- Passes 30 A between a round pin and the copper tube around it, in an outdoor connector.
- Tube: bore 4.6 mm. Datum is the rear of its front lip; a step 10.6 mm behind it closes the pocket. Lip and step both open to 4.16 mm.
- The part goes in from the front, before the lip is formed.
- Pin: 4.0 mm, tinned, with a rounded end. At the worst play its full diameter reaches only 4.7 mm behind the datum.
- Pin and tube together add up to 0.5 mΩ at most, crimps included.
- The pin slides in by hand; keep the drag under about 10 N.
- Must keep its pressure for decades at up to 105 °C.
- 2,000,000 a year.

Pressure that lasts at 105 °C calls for a spring alloy that also conducts, hence hard beryllium copper strip, 0.15 mm thick. A progressive die stamps and curls it, and it is then tinned.

A split band, 2 mm long, sits at the rear. From it ten leaves run forward, each 8.5 mm long and 1.0 mm wide. They stand on ten flats, so each bends about a straight line. Every leaf bows inward by 0.25 mm, so its crest bears on the pin and both ends bear on the tube. Current leaves each crest two ways, through 10 × 2 × 0.15 = 3 mm² in all.

The crests lie 1.8 mm from the front ends, because the pin's full diameter reaches only 4.7 mm in. The pin flattens each leaf by about 0.18 mm. I estimate 1.6 N a leaf, which keeps the drag low; resistance is to be tested. At 10.5 mm overall, the spring has 0.1 mm of play in its pocket.

The part in CadQuery (millimetres):

```python
"""Louvre spring. Ten bowed leaves, drawn free, press on the pin with their crests and on the socket with both ends.

The front is toward -X. The origin is on the axis at the band's front edge, 8.6 mm behind the brief's datum when the band rests against the step.
"""

from math import cos, pi, sin, tan
import cadquery as cq

SOCKET_BORE_R = 2.3
FLAT_MARGIN = 0.05
LEAF_L = 8.5
LOUVRE = dict(strip=0.15, r=SOCKET_BORE_R + 0.03, sides=10, width=1.0, band=2, gap=0.3, bend_r=0.45,
              tongues=[([(-0.5, 0), (1.8 - LEAF_L, -0.25), (-LEAF_L, 0)], 1.0, [0])])


def cage_section(r, sides, width):
    """Width of a flat, outer radius of a corner, and the distance from the axis to a flat's outside."""
    flat = width + FLAT_MARGIN
    corner = r - flat / 2 / sin(pi / sides)
    return flat, corner, corner + flat / 2 / tan(pi / sides)


def strip_outline(path, strip, radius):
    """Closed outline of a strip along a path, whose bends have the given radius at mid-thickness."""
    points = [cq.Vector(x, y) for x, y in path]
    ways = [(b - a).normalized() for a, b in zip(points, points[1:])]
    trims = [0, *[radius * tan(a.getAngle(b) / 2) for a, b in zip(ways, ways[1:])], 0]
    left, right = [], []
    for i, way in enumerate(ways):
        side = cq.Vector(-way.y, way.x) * (strip / 2)
        for p in (points[i] + way * trims[i], points[i + 1] - way * trims[i + 1]):
            left.append(p + side)
            right.append(p - side)

    outline = cq.Workplane("XY").moveTo(right[0].x, right[0].y)
    for side in (left, right[::-1]):
        for i, p in enumerate(side):
            # straight runs alternate with bends
            if i > 0 and i % 2 == 0:
                outline = outline.tangentArcPoint(p, relative=False)
            else:
                outline = outline.lineTo(p.x, p.y)
    return outline.close()


def spring_cage(strip, r, sides, width, band, gap, bend_r, tongues):
    """One flat lies lowest; the band is split beside the highest."""
    _, corner, apothem = cage_section(r, sides, width)
    section = cq.Workplane("YZ").transformed(rotate=(0, 0, 90 - 180 / sides))
    cage = (
        section.polygon(sides, 2 * apothem / cos(pi / sides))
        .extrude(band)
        .edges("|X")
        .fillet(corner)
        .faces("<X or >X")
        .shell(-strip)
        .cut(section.box(2 * r, gap, band, centered=(False, True, False), combine=False))
    )
    for path, wide, places in tongues:
        edge = band if path[0][0] > 0 else 0
        tongue = strip_outline(
            [(edge + x, apothem - strip / 2 + out) for x, out in [(0, 0), *path]], strip, bend_r + strip / 2
        ).extrude(wide / 2, both=True)
        for i in range(sides):
            for place in places:
                cage = cage.union(
                    tongue.translate((0, 0, place)).rotate((0, 0, 0), (1, 0, 0), i * 360 / sides - 90)
                )
    return cage


result = spring_cage(**LOUVRE)
```
